Left half of a hollow thigh for a walking toy, split on its middle plane. Datum: hip axis on that plane; x outward, y up.
- Hip: a 3 mm steel stud, fixed in this half, its shoulder 11.3 mm from the plane. A frame cheek stands at 11.55 mm.
- Knee at (83.2, 17.3): a split peg with a 3.4 mm shank snaps in behind a face 2.8 mm from the plane. Its shoulder sits at 6.7 mm; the shin's cheek starts at 6.9 mm.
- A push rod, 3.6 mm wide and 7 mm high, slides ±5 mm along a line rising 8.8° from its ball at (31.9, -2.9). The ball puts 28 N across the rod.
- The rod's 2.5 mm rivet moves about (86, -12).
- The driving arm enters from the hip end.
- The right half brings a 3 mm peg at (5, 15.8), 4 mm long, and a 5.4 mm screw boss at (54.5, 9.3), 2.2 mm past the plane, for a 2.6 × 8 mm screw.
- It shows. 300,000 a year.

A half shell leaves a straight-pull mould and lets the rod be laid in before closing. ABS gives the coloured, tough skin, 1.6 mm thick.

The root is 11.3 mm deep for the driving arm; the nose narrows to 5.7 mm to fit inside the shin. The hip end is open.

Two notched ribs guide the rod, 17 and 38 mm from its ball. With the rod 5 mm in, the 28 N at the ball becomes 28 × 43/21 = 57 N at the inner rib and 29 N at the outer one. So the inner rib is drawn 2.4 mm thick and the outer 1.6 mm; their draft leaves 2.1 and 1.3 mm at the rod. Shared by both halves, 57 N on 3.6 × 2.1 mm is 8 MPa.

The hip boss is 3.8 mm deep to grip the stud. The knee has a 3.5 mm hole and an outer hub that keeps the shin off the skin. A slot 5.1 mm high, open at the nose's outer edge, lets the rivet travel. The screw head sits in a well on 1.6 mm of plastic, and a blind hole grips the peg at the root.

The part in FreeCAD (millimetres):

```python
"""Thigh B left."""

import FreeCAD as App
import Part
from FreeCAD import Vector
from math import cos, radians, sin, sqrt, tan

THIN = 1.6  # wall of small mouldings
RIB = 1.2
DRAFT = 1.0
FINE_DRAFT = 0.6  # ribs, bores and long cores
BOSS_DRAFT = 1.5
PLAY = 0.2
PEG_GRIP = 0.05
KNURL_GRIP = 0.02  # of steel in plastic; the knurl stands 0.05 proud of this and is not drawn
LEAD_IN = 0.3
LINE_W, LINE_DEPTH = 0.7, 0.3  # panel lines
CLEAR_D = 2.9
BOSS_D = 5.4
RECESS_D = 5.4
HIP_R = 31  # level hip axes
BALL_R = 63  # sockets of the carrier
THIGH_RISE = 5.2  # at mid stride
ROD_SLOPE = 14  # keeps a foot level through its stride
KNEE = (83.2, 17.3)
THIGH_HALF = 11.3
NOSE_HALF = 5.7
THIGH_EDGE = 1.3
ROOT_OUTLINE = [(-5, 4), (-0.5, 21.5), (8, 20, "arc"), (15.7, 14.7, 2), (60, 14.7), (60, -17.5), (-2, -17.5), (-5, -6)]
ROOT_ROOM = [(-8, 10), (-2, 19.8), (7.5, 18.4, "arc"), (15, 13.1, 3), (58, 13.1), (58, -15.9), (-8, -15.9)]  # open toward the carrier
NOSE_OUTLINE = [(36, 14.4), (70.5, 14.4, 2), (78.5, 24, 6), (89.8, 24, 6.5), (89.8, 8), (88, -17.2, 1), (36, -17.2)]
THIGH_STEP = [(48, 20), (48, 13), (51, 8), (51, -4), (56, -12.5), (55, -24)]
THIGH_SCREW = (54.5, 9.3)
THIGH_PEG_AT, THIGH_PEG = (5, 15.8), (3, 4)  # joins the halves at the root, between the hip frame's cheeks
THIGH_JOINT, THIGH_SEAT = 2.2, 3.8  # where the screw bosses meet, and where the heads bear, from the mid plane
THIGH_STUDS = [(14, -4), (22.5, -4)]
THIGH_LINES = [
    [(10, 9.5), (19, 9.5), (31, -3), (26, -14)], [(23, 10.5), (41, 10.5)],
    [(51.5, 6.5), (28, 6.5), (33.5, 0.5), (55.5, 0.5), (61.5, 5.5), (70, 5.5)],
    [(36, 3.5), (53, 3.5)], [(33, -3), (66, -3)],
    [(70, -5.8), (38.5, -5.8), (37, -7.4), (38.5, -9), (56, -9)], [(33, -11.5), (47.5, -11.5)], [(14, -4), (22.5, -4)],
]
NOSE_RING = (72, 0, 4.5)  # centre and radius
GUIDE_REACH = 9  # of a guide rib above and below the rod's axis
GUIDES = [(17, 2.4, GUIDE_REACH), (38, THIN, GUIDE_REACH)]  # along the rod from its ball at mid stride, thickness, reach below
RIVET_SLOT = (78, -14.4, 92, -9.3)
ROD_GATE = (77, -16.2, 92, 5)  # lets the rod's eye out of the nose
HIP_PIN_D = 3
HIP_BOSS_FACE = 7.5  # inner end of the thigh's hip boss
KNEE_HUB_HALF = 6.7
KNEE_BORE = 3.5
KNEE_BOSS_FACE = 2.8
ROD_T = 3.6
ROD_H = 7


def polar(length, angle, origin=(0, 0)):
    return origin[0] + length * cos(radians(angle)), origin[1] + length * sin(radians(angle))


# A side of an outline is a line (point, direction) or an arc that bulges outward (centre, radius).
def shift(side, distance):
    """The side, moved outward."""
    origin, way = side
    if isinstance(way, Vector):
        return origin + Vector(way.y, -way.x, 0) * distance, way
    return origin, way + distance


def foot(side, point):
    """The place on the side that is nearest to the point."""
    origin, way = side
    if isinstance(way, Vector):
        return origin + way * (point - origin).dot(way)
    return origin + (point - origin).normalize() * way


def meet(side, other, near):
    """Where two sides meet, at least one of them a line."""
    if not isinstance(side[1], Vector):
        side, other = other, side
    origin, way = side
    centre, size = other
    if isinstance(size, Vector):
        normal = Vector(size.y, -size.x, 0)
        return origin + way * ((centre - origin).dot(normal) / way.dot(normal))
    middle = foot(side, centre)
    half = way * sqrt(size ** 2 - (middle - centre).Length ** 2)
    return min((middle + half, middle - half), key=near.distanceToPoint)


def arc(start, end, centre):
    ways = (start - centre) + (end - centre)
    middle = centre + ways.normalize() * (start - centre).Length
    return Part.Arc(start, middle, end).toShape()


def outline(points, z=0.0, grow=0.0):
    """A closed wire. (x, y, r) is a rounded corner, (x, y, "arc") a point on an arc between its neighbours."""
    if sum(a[0] * b[1] - a[1] * b[0] for a, b in zip(points, points[1:] + points[:1])) < 0:
        points = points[::-1]
    count = len(points)
    places = [Vector(p[0], p[1], 0) for p in points]
    corners = [k for k, p in enumerate(points) if p[2:] != ("arc",)]

    sides = []
    for a, b in zip(corners, corners[1:] + corners[:1]):
        via = (a + 1) % count
        if points[via][2:] == ("arc",):
            circle = Part.Circle(places[a], places[via], places[b])
            sides.append((circle.Center, circle.Radius))
        else:
            sides.append((places[a], (places[b] - places[a]).normalize()))

    joints = []  # end of the side before, centre of the rounding, start of the side after
    for i, k in enumerate(corners):
        before, after, place = sides[i - 1], sides[i], places[k]
        turn = 1 if (place - places[k - 1]).cross(places[(k + 1) % count] - place).z > 0 else -1
        radius = points[k][2] if len(points[k]) == 3 else 0
        if radius and radius + turn * grow > 1e-6:
            centre = meet(shift(before, -turn * radius), shift(after, -turn * radius), place)
            joints.append((foot(shift(before, grow), centre), centre, foot(shift(after, grow), centre)))
        else:
            tip = meet(shift(before, grow), shift(after, grow), place)
            joints.append((tip, None, tip))

    edges = []
    for side, joint, following in zip(sides, joints, joints[1:] + joints[:1]):
        if joint[1] is not None:
            edges.append(arc(joint[0], joint[2], joint[1]))
        if isinstance(side[1], Vector):
            edges.append(Part.LineSegment(joint[2], following[0]).toShape())
        else:
            edges.append(arc(joint[2], following[0], side[0]))
    return Part.Wire(edges).translated(Vector(0, 0, z))


def window(x0, y0, x1, y1, radius=0):
    """A rectangle by two corners."""
    return [(*p, radius) if radius else p for p in ((x0, y0), (x1, y0), (x1, y1), (x0, y1))]


def hexagon(radius, at):
    return [polar(radius, a, at) for a in range(30, 360, 60)]


def block(points, z, height):
    return Part.Face(outline(points, z)).extrude(Vector(0, 0, height))


def pad(points, height, z=0.0, draft=DRAFT, grow=0.0):
    """An extrusion that narrows by its draft away from z, with its corners kept sharp."""
    far = grow - abs(height) * tan(radians(draft))
    return Part.makeLoft([outline(points, z, grow), outline(points, z + height, far)], True, True)


def strokes(lines, z, depth, rings=(), width=LINE_W):
    """Panel lines along open polygons and round circles (x, y, r), as solids."""
    solids = []
    for line in lines:
        spots = [Vector(x, y, z) for x, y in line]
        ways = [(b - a).normalize() for a, b in zip(spots, spots[1:])]
        mitres = [(a + b).cross(Vector(0, 0, 1)) * (width / 2 / (1 + a.dot(b))) for a, b in zip(ways[:1] + ways, ways + ways[-1:])]
        edge = [p + m for p, m in zip(spots, mitres)] + [p - m for p, m in zip(spots, mitres)][::-1]
        solids.append(Part.Face(Part.makePolygon(edge + edge[:1])).extrude(Vector(0, 0, -depth)))
    for x, y, radius in rings:
        base = Vector(x, y, z - depth)
        solids.append(Part.makeCylinder(radius + width / 2, depth, base).cut(Part.makeCylinder(radius - width / 2, depth, base)))
    return solids


def post(at, z0, z1, d, draft=FINE_DRAFT):
    """A boss or a cored hole, d across at z0, that narrows by its draft toward z1."""
    height = abs(z1 - z0)
    base, way = Vector(at[0], at[1], z0), Vector(0, 0, 1 if z1 > z0 else -1)
    if draft:
        return Part.makeCone(d / 2, d / 2 - height * tan(radians(draft)), height, base, way)
    return Part.makeCylinder(d / 2, height, base, way)


def bore(shape, at, z0, z1, d, lead=LEAD_IN):
    """Cuts a cored hole from its mouth at z0, with a lead-in."""
    shape = shape.cut(post(at, z0, z1, d, 0))
    if lead:
        shape = shape.cut(post(at, z0, z0 + (lead if z1 > z0 else -lead), d + 2 * lead, 45))
    return shape


def thigh_form(inset):
    """Half the thigh's outer body; with an inset, the room inside it."""
    root, nose = THIGH_HALF - inset, NOSE_HALF - inset
    step = [(x - inset, y) for x, y in THIGH_STEP]
    beyond = [(110, step[-1][1]), (110, step[0][1])]

    if inset:
        wide = pad(ROOT_ROOM, root, grow=THIN - inset)
    else:
        wide = pad(ROOT_OUTLINE, root)
        rim = [e for e in wide.Edges if e.BoundBox.ZMin > root - 0.1 and 0 < e.CenterOfMass.x < 47]
        wide = wide.makeFillet(THIGH_EDGE, rim)
    wide = wide.cut(block(step + beyond, 0, nose))
    slope = [(x - root + nose, y) for x, y in step]
    wide = wide.cut(Part.makeLoft([outline(step + beyond, nose), outline(slope + beyond, root)], True, True))

    form = pad(NOSE_OUTLINE, nose, grow=-inset)
    if not inset:
        form = form.makeFillet(THIGH_EDGE, [e for e in form.Edges if e.BoundBox.ZMin > nose - 0.1])
    return form.fuse(wide)


def thigh_shell(core):
    """What the left and the right half of a thigh share. The core ends halfway through the walls."""
    root, nose = THIGH_HALF, NOSE_HALF
    shell = thigh_form(0).cut(thigh_form(THIN))
    shell = shell.cut(pad(window(*ROD_GATE), nose - THIN))

    # the ball's centre at mid stride, and the rod from there
    ball = polar(BALL_R - HIP_R, -THIGH_RISE)
    rod = App.Placement(Vector(ball[0], ball[1], 0), App.Rotation(Vector(0, 0, 1), ROD_SLOPE - THIGH_RISE))
    passage = block(window(0, -(ROD_H + PLAY) / 2, 100, (ROD_H + PLAY) / 2), 0, (ROD_T + PLAY) / 2)
    for station, thick, below in GUIDES:
        guide = pad(window(station - thick / 2, -below, station + thick / 2, GUIDE_REACH), 1 - root, root - 1)
        shell = shell.fuse(guide.cut(passage).transformed(rod.toMatrix()).common(core))

    shell = shell.fuse(post((0, 0), root - 1, HIP_BOSS_FACE, 6.6, BOSS_DRAFT))
    shell = bore(shell, (0, 0), root, 0, HIP_PIN_D - KNURL_GRIP)
    shell = shell.fuse(post(KNEE, nose - 1, KNEE_BOSS_FACE, 6.9, BOSS_DRAFT))
    shell = shell.fuse(post(KNEE, nose - 1, KNEE_HUB_HALF, 8))
    shell = bore(shell, KNEE, KNEE_HUB_HALF, 0, KNEE_BORE, 0.2)
    shell = shell.cut(block(window(*RIVET_SLOT, radius=1.9), 0, root))

    # panel lines, sunk into the stepped skin
    under = thigh_form(LINE_DEPTH)
    for line in strokes(THIGH_LINES, root, root - nose + 2 * LINE_DEPTH, [NOSE_RING]):
        shell = shell.cut(line.cut(under))
    for stud in THIGH_STUDS:
        shell = shell.cut(block(hexagon(4, stud), root, -LINE_DEPTH))
        shell = shell.fuse(pad(hexagon(3.3, stud), LINE_DEPTH + 0.2, root - LINE_DEPTH, 30))
    return shell


def thigh_boss(core, at, d, tie, end, side):
    """A boss from the side wall to the level `end`, and a tie where it stands close to the rim."""
    x, y = at
    rib = pad(window(x - tie / 2, y, x + tie / 2, y + 8), end - THIGH_HALF, THIGH_HALF, BOSS_DRAFT)
    return rib.common(core).fuse(post(at, end, side - 1, d, -BOSS_DRAFT))


def thigh_left():
    core = thigh_form(THIN / 2)
    half = thigh_shell(core)

    half = half.fuse(thigh_boss(core, THIGH_SCREW, RECESS_D + 2 * RIB, 6.6, THIGH_JOINT - 1, NOSE_HALF))
    half = half.cut(post(THIGH_SCREW, THIGH_JOINT, 0, BOSS_D + 0.1, -5))  # pilots the other half's boss
    half = half.cut(post(THIGH_SCREW, THIGH_SEAT, THIGH_HALF, RECESS_D - 0.2, -BOSS_DRAFT))
    half = bore(half, THIGH_SCREW, THIGH_SEAT, 0, CLEAR_D, 0)

    half = half.fuse(thigh_boss(core, THIGH_PEG_AT, BOSS_D, 1.6, 0, THIGH_HALF))
    half = bore(half, THIGH_PEG_AT, 0, THIGH_HALF - THIN, THIGH_PEG[0] - PEG_GRIP)
    return half.removeSplitter().mirror(Vector(0, 0, 0), Vector(0, 0, 1))


result = thigh_left()
Part.show(result)
```
